This piece joins the robot's upright spine to the two upright cheeks that its arms bolt on.

Datum: the spine's axis, at its top end. The spine is a 120 mm square mild steel tube with 4 mm walls. Each cheek is steel, 10 mm thick and 112 mm wide. The centre of its outer face lies 117 mm to the side and 22 mm forward, and the face is turned 15 degrees toward the front. A tab 70 mm wide and 5 mm long stands down from the middle of its lower edge. Both arms' harnesses and the head's leads come up inside the tube.

Worst load: one arm stretched out sideways brings 180 N m at the tube's side wall. Both stretched forward bring 283 N m together. Covers leave 115 mm in front and behind, and 150 mm to each side. One per robot, 40 a year.

All the joints here are between steel plates and a tube, so I make it a flat S235 plate, laser-cut and welded. The laser also cuts a slot for each cheek's tab, 0.1 mm larger all round, and that sets the 15 degrees without a jig.

Thickness comes from the sideways arm. If this plate had to bear the moment alone, its 157 mm width at the tube's wall would see 180,000 / 1,675 = 107 MPa at 8 mm. At 5 mm it would be 275 MPa, past yield. I take 8 mm, which also swallows the 5 mm tabs.

The outline follows the parts it joins. Its sides run parallel to the cheeks, leaving 8 mm of plate outside each slot, and front and back reach past the tube for a weld all round. A 70 mm hole in the middle lets the cables through and leaves the tube's walls fully covered.

CAD program (CadQuery, mm):

```python
"""Shoulder floor. Z points up and -Y to the front; the spine's axis meets its top end at (0, -197, 1228)."""

import cadquery as cq

PLATE = 8
SHOULDER, SPLAY = (170, -233), 15  # where an arm's first axis comes out through the side of the covers
SPINE_Y = -197
SPINE_TOP = 1228
CHEEK_T = 10
CHEEK_TAB = 70
FOOT_L = 58
FOOT_GAP = 3

plate = (
    cq.Workplane("XY", origin=(0, 0, SPINE_TOP))
    .polyline([(-108, -283), (108, -283), (142, -156), (70, -126), (-70, -126), (-142, -156)])
    .close()
    .extrude(PLATE)
    .edges("|Z")
    .fillet(5)
    .faces(">Z")
    .workplane(origin=(0, SPINE_Y, SPINE_TOP + PLATE))
    .hole(70)
)

for side in (-1, 1):  # slots for the cheeks' tabs
    slot = (
        cq.Workplane("XY", origin=(side * SHOULDER[0], SHOULDER[1], SPINE_TOP))
        .transformed(rotate=(0, 0, -side * SPLAY))
        .center(side * (FOOT_GAP - FOOT_L - CHEEK_T / 2), 0)
        .rect(CHEEK_T + 0.2, CHEEK_TAB + 0.2)
        .extrude(PLATE)
    )
    plate = plate.cut(slot)

result = plate
```
